- Holds two antennas at the tail of a quadcopter, where they get struck in rough landings and should survive.
- Datum: midway between two upright posts, on the plate they stand on; mm.
- Posts: 5 diameter, 28 high, at ±10 across. They are the only support; the plate ends 6 aft of them.
- Video antenna: about 100 long, 8.5 g, on an SMA socket with a 6.35 thread and a hexagon 8 across flats and 5 long. It points aft and about 11° up. The socket must not turn when the antenna is screwed on.
- Receiver antenna: a T lying across the aircraft, its middle 20 aft at plate level. The body is 3.6 diameter and 37 long, with 1.8 rods beyond. It must come out by hand and not creep sideways.
- Outdoors, with vibration from the motors.
- 3,000 a year.

A stiff bracket would pass every blow on to the antennas. TPU bends and springs back, and at this volume one injection mould makes sleeves, socket seat and clips in a single piece.

Two tapered sleeves, 12 mm high, slide over the posts. Their 4.7 mm bores grip by stretching 0.3 mm, so no screws are needed.

The SMA socket sits in a wall tilted 11°. A hexagon pocket 7.8 mm across flats squeezes the 8 mm hexagon and stops it turning, and 2.5 mm of wall remains for its nut. Webs 10.5 mm high join each sleeve to this wall, so the long antenna nods less.

Lower struts reach back to two clips for the receiver antenna. Each has a 3.2 mm bore and a 2.2 mm mouth that opens downward, so the 3.6 mm body snaps in from below. Shoulders at the outer ends pass only the rods and keep the body centred. Struts and webs have 3° of draft; a slide forms the socket's seat.

The model, in OpenSCAD:

```openscad
// Antenna mount. About the middle between the rear posts, on the main plate.

$fn = 96;
eps = 0.01;

POST_D = 5;
MOUNT_X = 10;
SLEEVE_D = 9.6;
SLEEVE_TOP_D = 7.6;
SLEEVE_H = 12;
SLEEVE_GRIP = 0.3;
STRUT_W = 3.4;
STRUT_H = 3;
MOUNT_DRAFT = 3;
WEB_END = [6.8, 10.5];  // a web from each sleeve to the socket's wall
WEB_H = 10.5;
CLIP_AT = [15.8, 20];
CLIP_D = 6.8;
CLIP_L = 8.6;
CLIP_BORE = 3.2;
CLIP_MOUTH = 2.2;
DIPOLE_D = 1.8;
DIPOLE_BODY = [3.6, 37];
SMA_AT = [0, 12, 6.8];
SMA_TILT = 11;
SMA_AF = 8;
SMA_WALL = 2.5;
SMA_HOLE = 6.4;
SMA_BOSS_R = 6.4;
SMA_WALL_Y = 10;
SMA_GRIP = 0.2;
SMA_COLLAR_Y = 6.5;
SMA_TAIL = 11;

strut_x = CLIP_AT.x - 1.6;
wall_x = (MOUNT_X + strut_x) / 2;

module both_sides() {
    children();
    mirror([1, 0, 0]) children();
}

// The room of the SMA socket: a tight hexagon pocket, and the hole for its thread.
module sma_seat(reach) {
    translate(SMA_AT) rotate([SMA_TILT - 90, 0, 0]) {
        translate([0, 0, -reach])
            cylinder(r = (SMA_AF - SMA_GRIP) / 2 / cos(30), h = reach, $fn = 6);
        translate([0, 0, -eps])
            cylinder(d = SMA_HOLE, h = SMA_WALL + 1 + eps);
    }
}

// A clip's bore and mouth. The bore ends at the antenna's body: the shoulder behind it passes only the wire.
module clip_room() {
    start = CLIP_AT.x - CLIP_L / 2 - eps;
    for (cut = [[DIPOLE_BODY[1] / 2, CLIP_BORE, CLIP_MOUTH],
                [CLIP_AT.x + CLIP_L / 2 + eps, DIPOLE_D, DIPOLE_D]])
        translate([start, CLIP_AT.y, 0])
            rotate([90, 0, 90])
                linear_extrude(cut[0] - start) {
                    circle(d = cut[1]);
                    translate([-cut[2] / 2, -CLIP_D]) square([cut[2], CLIP_D]);
                }
}

// The y of the nut's seat at a height z.
function seat_y(z) = SMA_AT.y + SMA_WALL / cos(SMA_TILT) - (z - SMA_AT.z) * tan(SMA_TILT);

// From y = front back to the nut's seat: round over the socket, and spreading to the plate.
module sma_wall(front, half_width) {
    foot_h = STRUT_H - 0.5;
    foot_top = half_width - foot_h / tan(80);
    low = -1;
    high = SMA_AT.z + SMA_BOSS_R + 1;
    intersection() {
        rotate([90, 0, 0])
            linear_extrude(40, center = true)
                hull() {
                    translate([0, SMA_AT.z]) circle(SMA_BOSS_R);
                    polygon([[-half_width, 0], [half_width, 0], [foot_top, foot_h], [-foot_top, foot_h]]);
                }
        rotate([90, 0, 90])
            linear_extrude(2 * half_width + 2, center = true)
                polygon([
                    [front + low * tan(2), low],
                    [seat_y(low), low],
                    [seat_y(high), high],
                    [front + high * tan(2), high]
                ]);
    }
}

// A drafted bar with round ends.
module strut(start, end, height) {
    hull()
        for (p = [start, end])
            translate(p)
                cylinder(r1 = STRUT_W / 2, r2 = STRUT_W / 2 - height * tan(MOUNT_DRAFT), h = height);
}

difference() {
    union() {
        sma_wall(SMA_WALL_Y, wall_x);
        sma_wall(SMA_COLLAR_Y, SMA_BOSS_R + 0.8);
        both_sides() {
            strut([MOUNT_X, 2], [strut_x, CLIP_AT.y - 4], STRUT_H);
            strut([MOUNT_X - 0.5, 1], WEB_END, WEB_H);
            translate([MOUNT_X, 0, 0])
                cylinder(d1 = SLEEVE_D, d2 = SLEEVE_TOP_D, h = SLEEVE_H);
            translate(CLIP_AT)
                rotate([0, 90, 0])
                    cylinder(d = CLIP_D, h = CLIP_L, center = true);
        }
    }
    both_sides() {
        translate([MOUNT_X, 0, -1])
            cylinder(d = POST_D - SLEEVE_GRIP, h = SLEEVE_H + 2);
        clip_room();
    }
    sma_seat(SMA_TAIL);
}
```
